Design the body that carries ten disk drive heads between five platters and swings them on a pivot. Yearly need: 1,000,000.

Datum: pivot axis, x along the arms, z from the lowest platter's underside.
- Pivot cartridge 11.01 mm across, with a tolerance ring.
- Platters 95 mm across, 1 mm thick, pitch 3.1 mm. Their axis is 56.96 mm from the pivot and lies between 21.5° and 60.5° from x as the arms swing.
- Head suspensions are swaged into 2.2 mm holes at x 37.2. Each collar is 0.33 mm long; each suspension needs 0.7 mm between its seat and the platter.
- A plastic coil holder is moulded onto the back, z 4.4 to 6.9, with a thicker root against the block, z 3.4 to 7.9.
- A stiffener 14.5 x 15.5 mm is glued to one side.
- A crash puts 180 N on the coil holder, tangentially, at radius 20.6 mm and 131° from x.
- Seeks are fast, so inertia counts.

Ten heads on five platters need six arms, the inner four with a head on each face. All must keep the platters' pitch, so they are cut from one piece. A slice of aluminium 6061-T6 extrusion is faced, bored, drilled and slit with a disc cutter. Aluminium keeps the inertia low.

The gap between platters is 2.1 mm. Arms 1.2 mm thick run 0.45 mm clear. The tips are thinned to 0.7 mm, which leaves the 0.7 mm each suspension needs and takes two 0.33 mm collars end to end.

The nearest platter edge comes within 9.46 mm of the pivot. The slots therefore end on an 8.5 mm radius, leaving 3 mm of wall between them and the 11 mm bore. Both ends of the bore have a lead-in for the cartridge.

At the back a dovetail, 7 mm wide at its neck and 2.5 mm thick, locks the coil holder. The crash bends it with 180 x 16.2/20.4 = 143 MPa; the alloy yields at about 276.

The model, in CadQuery:

```python
"""Arm block. Six arms on one body; z from its underside."""

from math import cos, radians, sin
import cadquery as cq

PLATTERS = 5
PLATTER_T = 1
STACK_Z = 9.8
SPACER_T = 2.1
PITCH = PLATTER_T + SPACER_T
ARM_T, TIP_T, TIP_X, ARM_BACK = 1.2, 0.7, 35, -6.6
ARM_Z = [STACK_Z - SPACER_T / 2 + n * PITCH for n in range(PLATTERS + 1)]  # middle of each arm
BLOCK_Z, BLOCK_H = ARM_Z[0] - ARM_T / 2, PLATTERS * PITCH + ARM_T
SIDE_START, SIDE_ANGLE, SIDE_L = cq.Vector(-5.5, -9.3), 9, 39
SIDE_END = SIDE_START + cq.Vector(SIDE_L * cos(radians(SIDE_ANGLE)), SIDE_L * sin(radians(SIDE_ANGLE)))
ARM = [(ARM_BACK, -8.3), (SIDE_START.x, SIDE_START.y), (SIDE_END.x, SIDE_END.y), (TIP_X, -2), (39.4, -2, 1), (39.4, 2, 1), (TIP_X, 2),
       (22, 3.3, 40), (5.5, 6.8, 30), (-2.3, 9.6), (ARM_BACK, 6.6, 2)]
DOVETAIL = [(ARM_BACK, 3.5), (-8.6, 4.6), (-8.6, -4.6), (ARM_BACK, -3.5)]
BODY_R, BODY_ANGLES = 8.5, (21, 71)  # the slots end on an arc round the pivot and its two tangents
PIVOT_BORE = 11
SWAGE_X = 37.2
SWAGE_D = 2.2
ARM_HOLES = [(-3.9, -6.7, 3.2), (7.7, -4.6, 2.2), (31.7, 0, 2.7), (SWAGE_X, 0, SWAGE_D)]
COIL_Z = 14.2
COIL_T = 2.5


def polar(radius, angle):
    return radius * cos(radians(angle)), radius * sin(radians(angle))


def outline(corners):
    """A polygon of corners (x, y), or (x, y, radius) where they are rounded."""
    points = [corner[:2] for corner in corners]
    shape = cq.Sketch().polygon(points + points[:1])
    for x, y, *radius in corners:
        if radius:
            shape = shape.vertices(cq.selectors.NearestToPointSelector((x, y, 0))).fillet(radius[0]).reset()
    return shape


first, last = BODY_ANGLES
reach = BODY_R / cos(radians(last - first) / 2)
corner = cq.Vector(*polar(reach, (first + last) / 2))
ends = [corner + cq.Vector(*polar(25, first - 90)), corner + cq.Vector(*polar(25, last + 90))]

block = cq.Workplane("XY").placeSketch(outline(ARM)).extrude(BLOCK_H)
dovetail = cq.Workplane("XY", origin=(0, 0, COIL_Z - BLOCK_Z)).placeSketch(outline(DOVETAIL)).extrude(COIL_T)
block = block.union(dovetail)

# slots for the platters, and the thinner tips
slot = (
    cq.Workplane("XY")
    .placeSketch(outline([(corner.x, corner.y, BODY_R), (ends[0].x, ends[0].y), (45, -20), (45, 20), (ends[1].x, ends[1].y)]))
    .extrude(PITCH - ARM_T)
)
for n in range(PLATTERS):
    block = block.cut(slot.translate((0, 0, ARM_T + n * PITCH)))
tip_gap = cq.Workplane("XY").box(10, 10, PITCH - TIP_T)
for n in range(PLATTERS + 2):
    block = block.cut(tip_gap.translate((TIP_X + 5, 0, (ARM_T - PITCH) / 2 + n * PITCH)))

for side in (">Z", "<Z"):
    block = block.faces(side).workplane(origin=(0, 0, 0)).cskHole(PIVOT_BORE, PIVOT_BORE + 0.6, 90)
for x, y, d in ARM_HOLES:
    block = block.faces(">Z").workplane(origin=(0, 0, 0)).pushPoints([(x, y)]).hole(d)

result = block
```
